In a prosthetic wrist that the wearer turns by hand through half a turn, an anodised aluminium journal of 19.92 mm needs a bearing in an aluminium wall, 8 mm thick with a 23 mm bore. From the wall's hand-side face as datum, the journal enters there and carries an O-ring 17.5 x 1.5 mm in a groove 17.6 mm in diameter, 3 to 5 mm deep in the wall; this ring must seal against the bearing and survive assembly. A heavy load held out level leaves about 17 N m of tipping moment on the bearing, at rest. Sweat and splashes reach the joint, and 200 wrists are built a year.

Slow turning and high edge load suit phosphor bronze, which also spares the journal's anodised skin. I turn a plain sleeve, 8 mm long to match the wall.

The outside is 23.06 mm, a press fit in the 23 mm bore. Pressing closes the inside by about 0.04 mm, so I bore it to 20.04 and expect 20.00 mm, or 0.08 mm of play on the journal.

The O-ring stands about 20.6 mm across in its groove. A 1 mm long cone opens the hand-side mouth to 20.7 mm, so the ring is squeezed gradually and not shaved. Both outer edges are chamfered 0.4 mm for pressing in.

The tipping moment acts on the journal's two lands beside the groove, about 4.5 mm apart: 17 / 0.0045 = 3.8 kN, or some 95 MPa on 20 x 2 mm. Bronze stands that at rest.

CAD program (FreeCAD, mm):

```python
"""Wrist bush. It stands on its forearm end at z = 0; the hand-side face, the brief's datum, is at z = 8."""

import FreeCAD as App
import Part
from FreeCAD import Vector

PRESS = 0.03
HOUSING_WALL = (-12, -4)
WRIST_BUSH_D = 23
WRIST_BUSH_BORE, SEAL_LEAD_IN = 20.04, (0.35, 1)  # pressing in closes the bore by 0.04


def turned(profile):
    """Revolves a profile of (diameter, z) about z."""
    points = [Vector(d / 2, 0, z) for d, z in profile]
    face = Part.Face(Part.makePolygon(points + points[:1]))
    return face.revolve(Vector(0, 0, 0), Vector(0, 0, 1), 360)


def sleeve_profile(outside, bore, length, edge, lead_in):
    return [
        (bore, 0),
        (outside - 2 * edge, 0),
        (outside, edge),
        (outside, length - edge),
        (outside - 2 * edge, length),
        (bore + 2 * lead_in[0], length),
        (bore, length - lead_in[1]),
    ]


WRIST_BUSH_PROFILE = sleeve_profile(WRIST_BUSH_D + 2 * PRESS, WRIST_BUSH_BORE, HOUSING_WALL[1] - HOUSING_WALL[0], 0.4, SEAL_LEAD_IN)

result = turned(WRIST_BUSH_PROFILE)
Part.show(result)
```
